Where a mower's caster stem enters the electronics housing, a plastic tower rises round it, 19 mm across at the top, and water could climb the stem. This part closes the tower while the stem turns and slides inside. Measured from the tower's top, a 15 mm magnet on the stem reaches up to 15 mm, and must be sensed from outside. Gussets on the tower begin 9 mm below the top. A circuit board's edge stands 11 mm from the axis from 11 mm upward, and the roof above is 20 mm up at the axis, falling forward at 12.5°. It should fit by hand without fasteners; 100,000 a year.

A stretched rubber cap seals without screws or glue, and rubber doesn't disturb the magnet's field. EPDM suits the damp and is pressed in a simple mould, then stripped off its core.

The skirt is about 18.5 mm across inside and 7 mm deep. On the 19 mm tower it stretches by about 3%, and it stops 2 mm above the gussets. A small inner step rests on the tower's top and fixes the height.

Above that, the cap is 15.8 mm high inside and at least 16.6 mm across. The magnet keeps 0.8 mm all round and above, so the stem turns freely. The upper part's wall is about 1.4 mm and its outside is at most 20 mm across, which clears the board's edge by at least 1 mm. The top is at 17.1 mm, below the sloping roof.

CAD program (FreeCAD, mm):

```python
"""Tower cap. Stretched over a caster's tower, it closes the housing there. z = 0 is the tower's top."""

import math
import FreeCAD as App
import Part
from FreeCAD import Vector

TOWER_D = 19
TOWER_Z = (92.5, 110.5)
BUSH_FLANGE = (15, 1)
CASTER_DROP = 10
STEM_TOP, STEM_MAGNET = TOWER_Z[1] + BUSH_FLANGE[1] + CASTER_DROP, (15, 3)


def contour(corners):
    """The lines and arcs through corners (x, z) or (x, z, radius)."""
    points = [Vector(c[0], 0, c[1]) for c in corners]
    ends, arcs = [], []
    for k, p in enumerate(points):
        a, b = (p - points[k - 1]).normalize(), (points[(k + 1) % len(points)] - p).normalize()
        if len(corners[k]) < 3:
            ends.append((p, p))
            arcs.append([])
            continue
        r, turn = corners[k][2], a.getAngle(b)
        leg, sag = r * math.tan(turn / 2), r / math.cos(turn / 2) - r
        start, middle, end = p - a * leg, p + (b - a).normalize() * sag, p + b * leg
        ends.append((start, end))
        arcs.append([Part.Arc(start, middle, end).toShape()])
    return [e for k, arc in enumerate(arcs) for e in (*arc, Part.makeLine(ends[k][1], ends[(k + 1) % len(ends)][0]))]


def lathe(corners):
    """The half section (radius, z) of a round piece."""
    return Part.Face(Part.Wire(contour(corners)))


r, top = TOWER_D / 2, STEM_TOP + 1 + STEM_MAGNET[1] + 0.8 - TOWER_Z[1]
section = lathe([(r + 0.2, -7), (r + 1.5, -7), (r + 1.4, 1.5, 0.5), (10, 1.5), (9.7, top + 1.3, 2), (0, top + 1.3), (0, top), (8.3, top, 0.7), (8.5, 0), (r - 0.3, 0), (r - 0.2, -6)])
cap = section.revolve(Vector(0, 0, 0), Vector(0, 0, 1), 360)

result = cap
Part.show(result)
```
